- Lowest deck of a quadcopter; it carries the flight battery.
- Datum: on the upper face, midway between the four rods, x to the nose.
- Hangs on four M4 rods at x = ±80, y = ±40, with nuts on both faces.
- Battery: 105 x 34 x 24 mm, 190 g, lying along x with its middle at x = 4. It rests on two hook-and-loop pads, 16 x 28 mm and 2 mm thick, at x = -22 and x = 29.
- Two releasable straps, 7.6 mm wide, go round tray and battery at x = -17 and x = 35. Users pull them to 50 N. They must not creep sideways.
- A small alarm board, 25 x 20 mm, is taped on at (62, 40).
- Hard landings: 9 g on the battery.
- Keep above z = -30 for ground clearance, and keep it light.
- 5 a year.

The battery needs support only under its two pads, so I leave two cross bars, 18 and 20 mm wide, and open three windows 62 mm wide in a 3 mm plate. They save about 26 cm³, or 33 g. What remains is narrow, so it is printed solid in PETG, upper face down.

The straps decide the bars. Each end is pulled up with about 36 N, 27 mm outside the pad, which makes 960 N mm. A plain 18 x 3 mm bar would see 36 MPa. A rib 6 mm wide and 5 mm deep below it brings that to about 12 MPa. The rib's ends ramp up toward the slots.

Each strap runs between that rib and two small lugs under the rails, with 0.5 mm of play on either side, so it can't creep. It passes through 4 mm slots at y = ±43. With the upper face on the bed, ribs and lugs print upward without supports.

The model, in build123d:

```python
"""Battery tray. Under each bar the strap runs between a rib, which bears its pull, and a lug under either rail."""

from build123d import *

M4_HOLE = 4.5
EDGE_BREAK = 0.3
DECK_TAIL, DECK_NOSE, DECK_WIDTH, NOSE_RADIUS = -90, 110, 100, 25
TRAY_T = 3
ROD_X = 80
ROD_Y = 40
TRAY_WINDOWS, TRAY_WINDOW_WIDTH, TRAY_CORNER = [(-79, -31), (-13, 19), (39, 100)], 62, 2
TRAY_SLOTS, TRAY_SLOT_Y, TRAY_SLOT_WIDTH = [(-71, -12), (12, 71)], 43, 4
RIB_WIDTH, RIB_H, RIB_RAMP, LUG_WIDTH, STRAP_PLAY = 6, 5, 9, 3, 0.5  # under the tray
STRAP_X, STRAP_WIDTH = (-17, 35), 7.6


def deck_blank(thickness):
    """The outline and rod holes that all three decks share; the upper face is at z = 0."""
    with BuildPart() as blank:
        with BuildSketch() as outline:
            with Locations((DECK_TAIL, 0)):
                Rectangle(DECK_NOSE - DECK_TAIL, DECK_WIDTH, align=(Align.MIN, Align.CENTER))
            fillet(outline.vertices().group_by(Axis.X)[-1], NOSE_RADIUS)
            fillet(outline.vertices().group_by(Axis.X)[0], 1)
        extrude(amount=-thickness)
        with GridLocations(2 * ROD_X, 2 * ROD_Y, 2, 2):
            Hole(M4_HOLE / 2)
        chamfer(blank.edges().filter_by(lambda edge: edge.is_closed), EDGE_BREAK)
    return blank.part


reach, aside = TRAY_SLOT_Y - TRAY_SLOT_WIDTH / 2, STRAP_WIDTH / 2 + STRAP_PLAY
with BuildPart() as tray:
    add(deck_blank(TRAY_T))
    for x in STRAP_X:  # the windows take away the middle of the lugs' bar
        for start, width in ((x - aside, -RIB_WIDTH), (x + aside, LUG_WIDTH)):
            with BuildSketch(Plane.YZ.offset(start)):
                Polygon((reach, -TRAY_T), (-reach, -TRAY_T), (RIB_RAMP - reach, -TRAY_T - RIB_H), (reach - RIB_RAMP, -TRAY_T - RIB_H), align=None)
            extrude(amount=width)
    with BuildSketch():
        for start, end in TRAY_WINDOWS:
            with Locations(((start + end) / 2, 0)):
                RectangleRounded(end - start, TRAY_WINDOW_WIDTH, TRAY_CORNER)
        for start, end in TRAY_SLOTS:
            with Locations(((start + end) / 2, TRAY_SLOT_Y), ((start + end) / 2, -TRAY_SLOT_Y)):
                Rectangle(end - start, TRAY_SLOT_WIDTH)
    extrude(amount=-TRAY_T - RIB_H, mode=Mode.SUBTRACT)

result = tray.part
```
